- Holds the cargo release of a delivery drone, and keeps the top of the hanging load from swinging fore and aft.
- Datum: centre of the part's underside; y is fore and aft.
- Hangs on four M6 bolts at (±132, ±75) mm.
- The release has a flange 72 × 60 mm with M4 threads at (0, ±24), and a body 64 × 28 mm. The body's jaw must reach 28 mm below the datum; the flange stays above.
- The loader hooks a ring into the jaw by hand, from front or back.
- Load: up to 280 N straight down at the centre.
- The ground is 229 mm below, and loads up to 130 mm high must slide under.
- Outdoors, rain, knocks from boxes.
- 300 a year.

A plate can hold the release and two bent cheeks can steady the load, so this is one piece of 5052-H32 sheet, laser cut, bent twice and anodised.

The release's flange lies on top of the plate, so the load presses it down and its two screws only locate it. A 65 × 29 mm window lets the jaw through.

The cheeks stand 190 mm apart inside and hang 78 mm down, which leaves 151 mm above the ground. An arch 132 mm wide in each gives a hand access. Its crown is 30 mm below the plate, just under the jaw.

The cheeks also stiffen the middle. Beyond them the plate works alone: 140 N × 37 mm over the 94 mm beside the lightening windows gives 47 MPa at 2.66 mm thickness. Near the release I estimate a peak of 110 MPa, to be tested. Sheet of 1.9 mm would double that, past the yield of 193.

CAD program (build123d, mm):

```python
"""Cargo cradle."""

from functools import cache
from build123d import *

LEG_Y = 75
CRADLE_SHEET = 2.66
BEND_R = 3
TRAY = (284, 184)
LOAD_X = 132
CRADLE_W, CRADLE_DROP, CRADLE_ARCH, CRADLE_WINDOW = 190, 75, (66, 48), (44, 90, 100)
RELEASE_SCREW = 24
RELEASE_BODY = (64, 28)


def corners(x, y):
    return [(x, y), (-x, y), (-x, -y), (x, -y)]


LOAD_POINTS = corners(LOAD_X, LEG_Y)
RELEASE_HOLES = [(0, RELEASE_SCREW), (0, -RELEASE_SCREW)]


def cradle_plate():
    with BuildSketch() as plate:
        RectangleRounded(*TRAY, 8)
        with Locations(*LOAD_POINTS):
            Circle(3.3, mode=Mode.SUBTRACT)
        with Locations(*RELEASE_HOLES):
            Circle(2.25, mode=Mode.SUBTRACT)
        RectangleRounded(RELEASE_BODY[0] + 1, RELEASE_BODY[1] + 1, 3, mode=Mode.SUBTRACT)
        with Locations((CRADLE_WINDOW[2], 0), (-CRADLE_WINDOW[2], 0)):
            RectangleRounded(*CRADLE_WINDOW[:2], 12, mode=Mode.SUBTRACT)
    return plate.sketch


def cradle_cheek():
    """The arched cheek that steadies the load, hanging from y = 0."""
    half, (span, rise) = CRADLE_W / 2, CRADLE_ARCH
    with BuildSketch() as cheek:
        with BuildLine():
            Polyline((-span, -CRADLE_DROP), (-half + 8, -CRADLE_DROP), (-half, -30), (-half, 0), (half, 0), (half, -30), (half - 8, -CRADLE_DROP), (span, -CRADLE_DROP))
            ThreePointArc((span, -CRADLE_DROP), (0, rise - CRADLE_DROP), (-span, -CRADLE_DROP))
        make_face()
        fillet(cheek.vertices().group_by(Axis.Y)[0], 7)
    return cheek.sketch


def bent_down(edge, width, flange, thickness):
    """The bend at y = edge of a plate that lies on z = 0, and the flange that hangs from it."""
    with BuildPart() as side:
        with BuildSketch(Plane.YZ):
            with Locations((edge, -BEND_R)):
                Circle(BEND_R + thickness)
                Circle(BEND_R, mode=Mode.SUBTRACT)
                Rectangle(10, 10, align=Align.MIN, mode=Mode.INTERSECT)
        extrude(amount=width / 2, both=True)
        extrude(Pos(0, edge + BEND_R, -BEND_R) * Rot(90, 0, 0) * flange, amount=thickness, dir=(0, 1, 0))
    return side.part


@cache
def make_cargo_cradle():
    side = bent_down(TRAY[1] / 2, CRADLE_W, cradle_cheek(), CRADLE_SHEET)
    with BuildPart() as cradle:
        extrude(cradle_plate(), amount=CRADLE_SHEET)
        add(side)
        mirror(side, Plane.XZ)
    return cradle.part


result = make_cargo_cradle()
```
